This is the upper housing of a servo, which also mounts it. Sizes are from the case's centre, z up from its underside.

1. It sits on a 41 x 20 frame at z 12. Four 2 mm screws at (±18, ±7.7) come from below to z 21.2 and clamp a deck whose top is at 13.4.
2. Chassis: 4.6 mm holes on 49 x 10, mounting face at most 20 up.
3. Output bearing 6 x 10 x 3 at (10.9, 0), z 23.2 to 26.2, 149 N.
4. Pins of 1.2 mm end at (-4.82, -2.65, 25.5) and (-4.62, 3.5, 26.2); a 2.8 x 2 bush sits at (1.48, 2.7, 23.3), and the 1.5 mm pin through it ends at z 25.5.
5. Wheels reach z 24.3, and the motor's pinion at (-10.7, 0) reaches 24.6. The wheels on the second pin and on the bush's pin reach only 22.7 and 20.7; the housing keeps each wheel down, with 0.15 of float.
6. A stop finger, 4 wide, radius 7.6, z 21.1 to 22.4, must stop 90° either side of +x, at 0.92 N m.
7. Dowels of 2 mm at (2, -6.2) and (-15.5, 0) reach z 19.0 and 22.6.
8. A label of 9.1 x 13 needs protection.
9. 50,000 a year.

One moulding in PA6-GF30 holds the bearing, pins, stops and ears in register. Side walls are 1.0 and the roof 1.2 thick, which puts the ceiling at z 25.1, above the highest wheel.

The bearing's seat is 9.94 mm, 0.06 tight. The stop lugs start 5.1 to either side of the output's axis, outside the bearing's 5.0 radius, so the bearing goes in past them and the core pulls straight out. The finger puts 0.92 / 0.0061 = 151 N on a lug. A web ties each lug's face to the bearing's boss, and the coring lies beyond the finger's tip, so that the contact is on solid plastic.

Screw posts have a 1.7 mm pilot from z 16, which the screws enter by 5.2. Three crush ribs in each socket centre the dowels.

The ears are 2.2 thick with their undersides at 17.6, and a low rib runs along each. Their holes are open to the tips. The label lies in a recess 0.3 deep.

The model, in FreeCAD:

```python
"""Gear cover."""

import FreeCAD as App
import Part
from FreeCAD import Vector
from math import acos, asin, atan2, cos, degrees, hypot, radians, sin, sqrt, tan

CASE_L = 41.0
CASE_W = 20.0
CASE_H = 26.4
BASE_H, BAND_H = 3.0, 9.0
BAND_TOP = BASE_H + BAND_H
SHELL_L, SHELL_W, SHELL_R = 40.7, 19.8, 1.4  # where the cover meets the frame
DRAFT, CORE_DRAFT = 0.8, 0.6
LEAD_IN, EDGE_BREAK = 0.3, 0.15
SCREW_X = 18.0
SCREW_Y = 7.7
SCREW_PILOT = 1.7
CORNERS = [(sx * SCREW_X, sy * SCREW_Y) for sx in (-1, 1) for sy in (-1, 1)]
CLOSE = 0.02
PRESS = 0.03
NYLON_PRESS = 0.06  # bearing rings on moulded seats, which stay tight over the mouldings' scatter
ROOF_Z, ROOF_EDGE_R = 26.3, 0.6
NOSE_X, NOSE_SLOPE, NOSE_R = -4.6, 6.2, 30.0  # the roof falls toward the motor's end
TAIL_X, TAIL_SLOPE = 9.8, 10.0  # and toward the output's end
PLATFORM_X, PLATFORM_L, PLATFORM_W, PLATFORM_R, PLATFORM_DRAFT = -11.6, 11.9, 16.4, 1.1, 14.0
RECESS_L, RECESS_W, RECESS_R, RECESS_DEPTH = 9.7, 13.7, 0.5, 0.3
BOSS_D, BOSS_TOP, EDGE_R = 3.1, 27.2, 0.2
COLLAR_D, COLLAR_Z, COLLAR_DRAFT, COLLAR_BLEND = 11.6, 27.05, 18.0, 0.8
STEP_D, STEP_Z, SHAFT_HOLE = 10.4, 27.4, 6.3
EAR_SPAN, EAR_W, EAR_Z, EAR_T, EAR_R, EAR_TIP_R, EAR_ROOT_R = 54.4, 17.9, 17.6, 2.2, 0.8, 0.4, 0.5
MOUNT_L, MOUNT_W, MOUNT_D, MOUNT_SLOT = 49.0, 10.0, 4.6, 3.6  # standard servo mount, 49 x 10
RIB_TIP, RIB_ROOT_W, RIB_TIP_W, RIB_H, RIB_R = 24.7, 2.0, 1.3, 0.7, 0.5
APRON_L, APRON_DRAFT = 40.8, 3.0  # the wall under each ear, which the core forms
WALL, END_WALL, ROOF_T = 1.0, 0.9, 1.2
ROOM_L, ROOM_W, ROOM_R = SHELL_L - 2 * END_WALL, SHELL_W - 2 * WALL, 1.0
INSIDE_R, NOSE_RELIEF = 0.3, 2.0  # the ceiling starts to fall later than the roof, to clear wheel 1
CEILING = ROOF_Z - ROOF_T
POST_R, POST_CLEAR_D, POST_CLEAR_TOP, POST_PILOT_TOP = 2.0, 2.15, 16.0, 23.3
SEAT_BOSS_D, PIN_BOSS_D, BUSH_BOSS_D = 12.2, 3.2, 4.4
RELIEF_D, RELIEF_H = 8.6, 0.25  # over each bearing's inner ring
LUG_IN, LUG_OUT, LUG_L, LUG_FOOT_L, LUG_TOE_L = 5.1, 7.7, 2.8, 4.4, 2.0  # the lugs stand outside the upper bearing's way in
LUG_CORE = ((-1.1, 7.6), (-1.1, 8.75), (-3.1, 8.75), (-2.7, 7.6))  # x from the lug's face, and y; it lies beyond the finger's tip, which bears on solid plastic
LUG_WEB_L = 4.5  # over the finger's path, a web ties each lug's face to the bearing's boss
SOCKET_D, SOCKET_WEB, SOCKET_GAP, SOCKET_LAND, SOCKET_CORE_TOP = 3.8, 0.7, 0.3, 3.4, 24.8  # for the deck's two dowels
DECK_T = 1.4
DECK_TOP = BAND_TOP + DECK_T
MOTOR_X = -10.7
MOTOR_FACE = 15.6
HOOD_TOP = MOTOR_FACE + DECK_T
DOWELS = (((2.0, -6.2), DECK_TOP), ((-15.5, 0.0), HOOD_TOP))  # place, and the height of the foot
DOWEL_D = 2.0
DOWEL_PLAY, DOWEL_CRUSH = 0.2, 0.03  # three ribs in each socket take up the play, and give by so much
STAGES = {1: (0.3, 9, 34), 2: (0.3, 9, 32), 3: (0.3, 9, 32), 4: (0.4, 9, 40)}
CENTRES = {stage: m * (small + large) / 2 for stage, (m, small, large) in STAGES.items()}
WHEEL_T = {1: 1.0, 2: 1.4, 3: 2.2, 4: 4.0}
PASSING, END_FLOAT, OVERHANG = 0.6, 0.15, 0.25  # between a wheel and the next; at each end of a gear; of a pinion below its mate
WHEEL_Z = {4: DECK_TOP + 0.5}  # undersides
for gear in (3, 2, 1):
    WHEEL_Z[gear] = WHEEL_Z[gear + 1] + WHEEL_T[gear + 1] + PASSING
PINION_Z = {gear: WHEEL_Z[gear + 1] - OVERHANG for gear in (1, 2, 3)}
BUSH_D, BUSH_L = 2.8, 2.0
LOWER_BUSH_Z = PINION_Z[3] - END_FLOAT - BUSH_L
UPPER_BUSH_Z = WHEEL_Z[2] + WHEEL_T[2] + PASSING
PIN_D, PIN_L, PIN_Z = {1: 1.2, 2: 1.2, 3: 1.5}, {1: 8.0, 2: 10.0, 3: 14.0}, {1: 17.5, 2: 16.2, 3: LOWER_BUSH_Z}
PIN_SPARE = 0.2  # over each pin, so that none holds the cover off
OUTPUT_X = 10.9
GEAR_3_Y = 2.7
GEAR_2_Y = 3.5
OUTPUT = (OUTPUT_X, 0.0)
AXIS = {3: (OUTPUT_X - sqrt(CENTRES[4] ** 2 - GEAR_3_Y ** 2), GEAR_3_Y)}
AXIS[2] = (AXIS[3][0] - sqrt(CENTRES[3] ** 2 - (GEAR_2_Y - GEAR_3_Y) ** 2), GEAR_2_Y)
REACH = hypot(AXIS[2][0] - MOTOR_X, GEAR_2_Y)  # wheel 2 passes the motor's pinion by 0.3, tip to tip
SWING = atan2(GEAR_2_Y, AXIS[2][0] - MOTOR_X) - acos((REACH ** 2 + CENTRES[1] ** 2 - CENTRES[2] ** 2) / (2 * REACH * CENTRES[1]))
AXIS[1] = (MOTOR_X + CENTRES[1] * cos(SWING), CENTRES[1] * sin(SWING))
UPPER_BEARING = (6.0, 10.0, 3.0)  # MR106ZZ: bore, outside, width; 218 N static, against 149 at stall on a 10 mm horn
UPPER_BEARING_Z = 23.2
OUTPUT_FLOAT = 0.2
SHAFT_COLLAR_T = 0.6
STOP_W = 4.0
STOP_T = 1.3
HUB_TOP = UPPER_BEARING_Z - OUTPUT_FLOAT - SHAFT_COLLAR_T - STOP_T
CRUSH_R = 0.3
UP = Vector(0, 0, 1)


def heading(a, b):
    """Degrees from axis a toward axis b."""
    return degrees(atan2(AXIS[b][1] - AXIS[a][1], AXIS[b][0] - AXIS[a][0]))


def arc(x, y, r, start, end, z):
    """Three points of a level arc, between two angles in degrees."""
    return [Vector(x + r * cos(radians(a)), y + r * sin(radians(a)), z) for a in (start, (start + end) / 2, end)]


def chain(arcs):
    """A closed wire of three-point arcs with straight lines between them; three equal points are a sharp corner."""
    edges = []
    for (start, middle, end), following in zip(arcs, arcs[1:] + arcs[:1]):
        if (end - start).Length > 1e-6:
            edges.append(Part.Arc(start, middle, end).toShape())
        if (following[0] - end).Length > 1e-6:
            edges.append(Part.LineSegment(end, following[0]).toShape())
    return Part.Wire(edges)


def rounded(points, radii):
    """A closed polygon with a radius at each corner; 0 leaves the corner sharp."""
    arcs = []
    for before, p, after, r in zip(points[-1:] + points[:-1], points, points[1:] + points[:1], radii):
        if not r:
            arcs.append([p, p, p])
            continue
        a, b = (before - p).normalize(), (after - p).normalize()
        half = a.getAngle(b) / 2
        middle = p + (a + b).normalize() * (r / sin(half) - r)
        arcs.append([p + a * (r / tan(half)), middle, p + b * (r / tan(half))])
    return chain(arcs)


def rectangle(length, width, x=0, y=0):
    """The corners of a centred rectangle, anticlockwise."""
    return [(x + sx * length / 2, y + sy * width / 2) for sx, sy in ((-1, -1), (1, -1), (1, 1), (-1, 1))]


def grown(points, by):
    """An anticlockwise polygon with its sides moved outward."""
    moved = []
    for (x0, y0), (x, y), (x1, y1) in zip(points[-1:] + points[:-1], points, points[1:] + points[:1]):
        a, b = atan2(y - y0, x - x0), atan2(y1 - y, x1 - x)
        scale = by / (1 + cos(b - a))
        moved.append((x + scale * (sin(a) + sin(b)), y - scale * (cos(a) + cos(b))))
    return moved


def block(points, z, height, taper=0, r=0):
    """A block on a polygon at height z, with corners of radius r; it narrows by the taper away from z."""
    start = rounded([Vector(x, y, z) for x, y in points], [r] * len(points))
    if not taper:
        return Part.Face(start).extrude(Vector(0, 0, height))
    growth = -abs(height) * tan(radians(taper))
    end = rounded([Vector(x, y, z + height) for x, y in grown(points, growth)], [r + growth if r else 0] * len(points))
    return Part.makeLoft([start, end], True, True)


def disc(d, z, height, at, taper=0, seam=0):
    """A cylinder or cone of diameter d at height z; it narrows by the taper away from z. Its seam lies at an angle."""
    near, far = d / 2, d / 2 - abs(height) * tan(radians(taper))
    base = Vector(at[0], at[1], min(z, z + height))
    if taper:
        low, high = (near, far) if height > 0 else (far, near)
        shape = Part.makeCone(low, high, abs(height), base)
    else:
        shape = Part.makeCylinder(near, abs(height), base)
    return shape.rotated(base, UP, seam) if seam else shape


def mouth(at, d, z, size=LEAD_IN, seam=0):
    """The cone that breaks a hole's edge at height z; the hole runs up from there."""
    return disc(d + 2 * size, z, size, at, 45, seam)


def roof_block(below, nose_x=NOSE_X):
    """The cover's side view, up to so far below the roof, as a solid."""
    end, top = CASE_L / 2 + 1, ROOF_Z - below
    points = [(-end, 0), (end, 0), (end, top - (end - TAIL_X) * tan(radians(TAIL_SLOPE))), (TAIL_X, top),
              (nose_x, top), (-end, top - (end + nose_x) * tan(radians(NOSE_SLOPE)))]
    profile = rounded([Vector(x, -CASE_W, z) for x, z in points], [0, 0, 0, 0, NOSE_R, 0])
    return Part.Face(profile).extrude(Vector(0, 2 * CASE_W, 0))


def roof_edges(shape):
    """The edges round a roof."""
    return [e for e in shape.Edges if e.BoundBox.ZMin > EAR_Z
            and (abs(e.CenterOfMass.y) > 1 or abs(e.CenterOfMass.x) > SCREW_X)]


def level_edges(shape, z):
    """The edges at height z."""
    return [e for e in shape.Edges if abs(e.CenterOfMass.z - z) < 0.001]


def apron_block():
    """The wall under an ear, seen along X, as a solid."""
    spread = (EAR_Z - BAND_TOP) * tan(radians(APRON_DRAFT))
    points = [(-EAR_W / 2 - spread, BAND_TOP), (EAR_W / 2 + spread, BAND_TOP), (EAR_W / 2, EAR_Z), (-EAR_W / 2, EAR_Z)]
    profile = Part.makePolygon([Vector(-CASE_L, y, z) for y, z in points + points[:1]])
    return Part.Face(profile).extrude(Vector(2 * CASE_L, 0, 0))


def ear_outline(inset, z):
    """The plan of both ears with their open holes, drawn in by the inset."""
    rise, reach = MOUNT_SLOT / 2 + EAR_TIP_R, MOUNT_D / 2 + EAR_TIP_R
    mount_x, tip_x = MOUNT_L / 2, EAR_SPAN / 2 - EAR_TIP_R
    lip_x, angle = mount_x + sqrt(reach ** 2 - rise ** 2), degrees(asin(rise / reach))
    corner_x, corner_y = EAR_SPAN / 2 - EAR_R, EAR_W / 2 - EAR_R
    tip_r, hole_r, corner_r = EAR_TIP_R - inset, MOUNT_D / 2 + inset, EAR_R - inset
    side = [(corner_x, -corner_y, corner_r, -90, 0)]
    for y in (-MOUNT_W / 2, MOUNT_W / 2):
        side += [(tip_x, y - rise, tip_r, 0, 90),
                 (lip_x, y - rise, tip_r, 90, 180 - angle),
                 (mount_x, y, hole_r, -angle, angle - 360),
                 (lip_x, y + rise, tip_r, 180 + angle, 270),
                 (tip_x, y + rise, tip_r, 270, 360)]
    side.append((corner_x, corner_y, corner_r, 0, 90))
    return chain([arc(x, y, r, a, b, z) for x, y, r, a, b in side]
                 + [arc(-x, -y, r, a + 180, b + 180, z) for x, y, r, a, b in side])


def half_disc(at, r, inset, direction, z):
    """Half a circle on the side of a direction, drawn in by the inset."""
    half = degrees(acos(inset / (r - inset)))
    return chain([arc(*at, r - inset, direction - half, direction + half, z)])


def socket_outline(x, y, growth, z):
    """A dowel's socket with its web toward the side wall."""
    r, w, end = SOCKET_D / 2 + growth, SOCKET_WEB / 2 + growth, y - SOCKET_D - growth
    angle = degrees(asin(w / r))
    left, right = Vector(x - w, end, z), Vector(x + w, end, z)
    return chain([arc(x, y, r, angle - 90, 270 - angle, z), [left] * 3, [right] * 3])


def gear_room():
    """The hollow of the cover, less the posts, bosses and lugs that hang in it."""
    high = CEILING - BAND_TOP
    room = block(rectangle(ROOM_L, ROOM_W), BAND_TOP, high + 1, CORE_DRAFT, ROOM_R)
    room = room.common(roof_block(ROOF_T, NOSE_X - NOSE_RELIEF))
    room = room.makeFillet(INSIDE_R, roof_edges(room))
    # lead-in for the deck
    room = room.fuse(block(rectangle(ROOM_L + 2 * EDGE_R, ROOM_W + 2 * EDGE_R), BAND_TOP, 2 * LEAD_IN, 30, ROOM_R + EDGE_R))
    # under the label's platform
    room = room.fuse(block(rectangle(PLATFORM_L - 2 * WALL + 3, PLATFORM_W - 2 * WALL + 0.6, PLATFORM_X + 1),
                           CEILING - 2, 2, CORE_DRAFT, ROOM_R))
    room = room.removeSplitter()
    hanging = []
    # posts for the case screws; they clamp the deck
    root_r = POST_R + high * tan(radians(DRAFT))
    for sx in (-1, 1):
        for sy in (-1, 1):
            plan = rectangle(2 * (root_r + POST_R), 2 * (root_r + POST_R), sx * (SCREW_X + POST_R), sy * (SCREW_Y + POST_R))
            hanging.append(block(plan, DECK_TOP + high, -high, DRAFT, root_r))
    # bosses round the upper bearing, the bush and the pins
    top_of_gears, boss_z = WHEEL_Z[1] + WHEEL_T[1], UPPER_BEARING_Z - LEAD_IN
    hanging.append(disc(SEAT_BOSS_D, boss_z, 3, OUTPUT, -CORE_DRAFT, seam=115))  # the seam lies in a lug
    hanging.append(disc(PIN_BOSS_D, top_of_gears + END_FLOAT, 1.2, AXIS[1]))
    # half of each of these goes on down past the wheel before, and holds its own gear down
    for gear, d, whole in ((2, PIN_BOSS_D, top_of_gears + PASSING), (3, BUSH_BOSS_D, UPPER_BUSH_Z)):
        hanging.append(disc(d, whole, CEILING + 0.5 - whole, AXIS[gear]))
        thrust = WHEEL_Z[gear] + WHEEL_T[gear] + END_FLOAT
        inset = (CEILING + 0.5 - thrust) * tan(radians(CORE_DRAFT))
        direction = heading(gear - 1, gear)
        hanging.append(Part.makeLoft([half_disc(AXIS[gear], d / 2 + 0.3, inset, direction, thrust),
                                      half_disc(AXIS[gear], d / 2 + 0.3, 0, direction, CEILING + 0.5)], True, True))
    # sockets for the deck's dowels; a web ties the long one to the side wall
    for (x, y), foot in DOWELS:
        z, height = foot + SOCKET_GAP, CEILING - foot
        if y:
            growth = height * tan(radians(CORE_DRAFT))
            hanging.append(Part.makeLoft([socket_outline(x, y, 0, z), socket_outline(x, y, growth, z + height)], True, True))
        else:
            hanging.append(disc(SOCKET_D, z, height, (x, y), -CORE_DRAFT))
    # two cored lugs, which the stop finger meets; each spreads along the side wall
    face, wall, underside = OUTPUT_X - STOP_W / 2 - 0.02, ROOM_W / 2 + 0.5, HUB_TOP
    corners = ((face, LUG_IN), (face, LUG_OUT), (face + LUG_TOE_L, wall), (face - LUG_FOOT_L, wall), (face - LUG_L, LUG_IN))
    web = ((face, LUG_IN), (face + LUG_WEB_L, LUG_IN), (face, LUG_OUT))
    for side in (-1, 1):
        lug = block([(x, side * y) for x, y in corners][::side], underside, CEILING + 0.5 - underside, -CORE_DRAFT)
        core = block([(face + x, side * y) for x, y in LUG_CORE][::side], underside, CEILING - underside - INSIDE_R, DRAFT, INSIDE_R)
        hanging.append(lug.cut(core))
        hanging.append(block([(x, side * y) for x, y in web][::side], boss_z, CEILING + 0.5 - boss_z, -CORE_DRAFT))
    for shape in hanging:
        room = room.cut(shape)
    room = room.removeSplitter()
    return room.makeFillet(INSIDE_R, [e for e in room.Edges if all(hypot(v.X - face, v.Z - boss_z) < 0.1 for v in e.Vertexes)])


def make_gear_cover():
    ear_top = EAR_Z + EAR_T
    cover = block(rectangle(SHELL_L, SHELL_W), BAND_TOP, CASE_H - BAND_TOP, DRAFT, SHELL_R).common(roof_block(0))
    cover = cover.makeFillet(ROOF_EDGE_R, roof_edges(cover))
    # stepped collar, blended into the roof
    cover = cover.fuse(disc(COLLAR_D, COLLAR_Z, -3, OUTPUT, -COLLAR_DRAFT))
    cover = cover.makeFillet(COLLAR_BLEND, [e for e in cover.Edges if all(
        v.Z < ROOF_Z + 0.01 and abs(hypot(v.X - OUTPUT_X, v.Y) - COLLAR_D / 2) < 1 for v in e.Vertexes)])
    cover = cover.makeFillet(EDGE_R, level_edges(cover, COLLAR_Z))
    cover = cover.fuse(disc(STEP_D, COLLAR_Z, STEP_Z - COLLAR_Z, OUTPUT, COLLAR_DRAFT))
    cover = cover.makeFillet(EDGE_BREAK, level_edges(cover, STEP_Z))
    # platform and recess for the label
    platform = block(rectangle(PLATFORM_L, PLATFORM_W, PLATFORM_X), CASE_H, -2, -PLATFORM_DRAFT, PLATFORM_R)
    cover = cover.fuse(platform.makeFillet(EDGE_R, level_edges(platform, CASE_H)))
    cover = cover.cut(block(rectangle(RECESS_L, RECESS_W, PLATFORM_X), CASE_H - RECESS_DEPTH, 1, r=RECESS_R))
    # bosses over the gear pins
    for gear in (2, 3):
        boss = disc(BOSS_D, BOSS_TOP - 1.5, 1.5, AXIS[gear], DRAFT)
        cover = cover.fuse(boss.makeFillet(EDGE_BREAK, level_edges(boss, BOSS_TOP)))
    # ears with open holes, root fillets and ribs
    ears = Part.makeLoft([ear_outline(0, EAR_Z), ear_outline(EAR_T * tan(radians(DRAFT)), ear_top)], True, True)
    cover = cover.fuse(ears.makeFillet(EDGE_R, level_edges(ears, ear_top)))
    root = SHELL_L / 2 - (ear_top - BAND_TOP) * tan(radians(DRAFT))
    root_x, root_y = root + EAR_ROOT_R, SHELL_W / 2 - SHELL_R - 0.1
    roots = Part.makeBox(2 * root_x, 2 * root_y, 2 * EAR_ROOT_R, Vector(-root_x, -root_y, ear_top - EAR_ROOT_R))
    for x in (-root_x, root_x):
        roots = roots.cut(Part.makeCylinder(EAR_ROOT_R, 2 * root_y + 2, Vector(x, -root_y - 1, ear_top + EAR_ROOT_R), Vector(0, 1, 0)))
    cover = cover.fuse(roots)
    half = [(-RIB_TIP, RIB_TIP_W / 2), (-root + WALL / 2, RIB_ROOT_W / 2), (root - WALL / 2, RIB_ROOT_W / 2), (RIB_TIP, RIB_TIP_W / 2)]
    plan = [Vector(x, y, ear_top) for x, y in [(x, -y) for x, y in half] + half[::-1]]
    ribs = Part.Face(rounded(plan, [RIB_R if abs(p.x) > root else 0 for p in plan])).extrude(Vector(0, 0, RIB_H))
    cover = cover.fuse(ribs.makeFillet(EDGE_R, level_edges(ribs, ear_top + RIB_H)))
    apron = block(rectangle(APRON_L, SHELL_W), BAND_TOP, EAR_Z - BAND_TOP, -CORE_DRAFT, SHELL_R)
    cover = cover.fuse(apron.common(apron_block())).removeSplitter()
    # inside
    seat_top = UPPER_BEARING_Z + UPPER_BEARING[2]
    hollows = [
        gear_room(),
        disc(UPPER_BEARING[1] - NYLON_PRESS, seat_top, -UPPER_BEARING[2] - LEAD_IN, OUTPUT),
        mouth(OUTPUT, UPPER_BEARING[1] - NYLON_PRESS, UPPER_BEARING_Z - LEAD_IN),
        disc(RELIEF_D, seat_top, RELIEF_H, OUTPUT),
        disc(SHAFT_HOLE, seat_top, 2, OUTPUT),
        disc(BUSH_D - PRESS, UPPER_BUSH_Z, BUSH_L, AXIS[3]),
        disc(BUSH_D - PRESS + 2 * LEAD_IN, UPPER_BUSH_Z, -3, AXIS[3], -CORE_DRAFT, seam=heading(2, 3) + 180),
        mouth(AXIS[3], BUSH_D - PRESS, UPPER_BUSH_Z),
    ]
    for gear, play in ((1, CLOSE), (2, CLOSE), (3, 2 * PIN_SPARE)):
        hollows.append(disc(PIN_D[gear] + play, PIN_Z[gear] + PIN_L[gear] + PIN_SPARE, -4, AXIS[gear]))
    for gear, z in ((1, WHEEL_Z[1] + WHEEL_T[1] + END_FLOAT), (2, WHEEL_Z[2] + WHEEL_T[2] + END_FLOAT)):
        hollows.append(mouth(AXIS[gear], PIN_D[gear] + CLOSE, z, seam=heading(1, 2) + 180))
    # pin 2 meets the other half of its boss higher up
    pin_r, base = (PIN_D[2] + CLOSE) / 2, Vector(*AXIS[2], WHEEL_Z[1] + WHEEL_T[1] + PASSING)
    hollows.append(Part.makeCone(pin_r + LEAD_IN, pin_r, LEAD_IN, base, UP, 180).rotated(base, UP, heading(1, 2) + 90))
    for at, foot in DOWELS:
        land = disc(DOWEL_D + DOWEL_PLAY, foot, SOCKET_LAND, at, seam=90)
        crush = DOWEL_D / 2 - DOWEL_CRUSH + CRUSH_R
        for angle in (90, 210, 330):
            place = (at[0] + crush * cos(radians(angle)), at[1] + crush * sin(radians(angle)))
            land = land.cut(disc(2 * CRUSH_R, foot, SOCKET_LAND, place, seam=angle))
        hollows.append(land)
        hollows.append(disc(DOWEL_D - DOWEL_PLAY, foot + SOCKET_LAND, SOCKET_CORE_TOP - foot - SOCKET_LAND, at, CORE_DRAFT))
        hollows.append(mouth(at, DOWEL_D - DOWEL_PLAY, foot + SOCKET_GAP, size=LEAD_IN + DOWEL_PLAY))
    for at in CORNERS:
        hollows.append(disc(POST_CLEAR_D, DECK_TOP, POST_CLEAR_TOP - DECK_TOP, at, CORE_DRAFT))
        hollows.append(disc(SCREW_PILOT, POST_CLEAR_TOP, POST_PILOT_TOP - POST_CLEAR_TOP, at))
    for hollow in hollows:
        cover = cover.cut(hollow)
    return cover.removeSplitter()


result = make_gear_cover()
Part.show(result)
```
